- Keeps rain and hose water out of the joint between a mower's control console and the flat lid it stands on.
- Datum: the mower's centre line and rear axle; x left, y rearward, in mm.
- Console: a hollow box with a 2.8 mm wall, standing along x ±54, y −230 to 33. Corner radii are 28 at the front and 12 at the rear.
- Four 7.6 mm console bosses at x ±43, y −185 and −28 stand on the lid and hold the wall 1.3 above it.
- Leads come up through a hole in the lid, 50 × 26, centred at (0, −175); it must stay free.
- Sun-warmed, wet, rarely opened.
- 5,000 a year.

The gap is flat and fixed at 1.3 mm, so a sheet seal is enough: 2 mm closed-cell EPDM sponge, squeezed 35% under the console's wall, and cut on a steel-rule die.

Its outside follows the console's outline, 108 × 263 mm. Only the 2.8 mm wall presses on it, so a strip that narrow would seal, but it would be limp and hard to lay in place. I make the band 19 mm wide at the sides instead. It then also reaches round the four bosses, and its 8.6 mm holes for them keep the sheet in place.

The inside is one opening, 70 × 234 mm, which leaves the leads' hole free all round.

The part in build123d (millimetres):

```python
"""Console gasket."""

import math
from build123d import *

SIDES = (1, -1)
BOSS = 7.6
GASKET = 2
CONSOLE = [(54, -230, 28), (54, 33, 12)]
CONSOLE_SCREWS = [(43, -185), (43, -28)]


def both(points):
    """The places on the left and their mirror images."""
    return [(s * p[0], *p[1:]) for p in points for s in SIDES]


def whole(half):
    """A symmetric outline from the corners of its left half; ends on the centre line drop out."""
    half = [p for p in half if p[0]]
    return half + [(-p[0], *p[1:]) for p in reversed(half)]


def oblong(x0, x1, y0, y1, r=0):
    return [(x0, y0, r), (x1, y0, r), (x1, y1, r), (x0, y1, r)]


def outline(corners, grow=0.0, z=0.0):
    """A closed wire through corners (x, y, radius), moved outward by grow."""
    spots = [Vector(c[0], c[1], z) for c in corners]
    hand = math.copysign(1, sum(a.cross(b).Z for a, b in zip(spots, spots[1:] + spots[:1])))
    runs = []
    for k, spot in enumerate(spots):
        before, after = (spot - spots[k - 1]).normalized(), (spots[(k + 1) % len(spots)] - spot).normalized()
        turn = math.atan2(before.cross(after).Z, before.dot(after))
        spot += Vector(before.Y + after.Y, -before.X - after.X) * (hand * grow / (1 + before.dot(after)))
        radius = corners[k][2] if len(corners[k]) > 2 else 0
        if radius:
            radius = max(radius + grow * hand * math.copysign(1, turn), 0.3)
            back = radius * math.tan(abs(turn) / 2)
            runs.append([spot - before * back, spot + (after - before).normalized() * (radius / math.cos(turn / 2) - radius), spot + after * back])
        else:
            runs.append([spot])
    edges = []
    for run, following in zip(runs, runs[1:] + runs[:1]):
        edges += [Edge.make_three_point_arc(*run)] if len(run) > 1 else []
        edges += [Edge.make_line(run[-1], following[0])] if (run[-1] - following[0]).length > 1e-6 else []
    return Wire(edges)


def slab(corners, z0, z1, grow=0.0, on=Plane.XY):
    return Solid.extrude(Face(on * outline(corners, grow, z0)), on.z_dir * (z1 - z0))


def rod(d, z0, z1, x=0.0, y=0.0, on=Plane.XY):
    return (on.location * Pos(x, y, min(z0, z1))) * Solid.make_cylinder(d / 2, abs(z1 - z0))


def gasket(edge, hole, screws, d):
    with BuildPart() as sheet:
        add(slab(edge, 0, GASKET))
        add([slab(hole, 0, GASKET), *(rod(d, 0, GASKET, x, y) for x, y in screws)], mode=Mode.SUBTRACT)
    return sheet.part


CONSOLE_GASKET = (whole(CONSOLE), oblong(-35, 35, -210, 24, 8), both(CONSOLE_SCREWS), BOSS + 1)

result = gasket(*CONSOLE_GASKET)
```
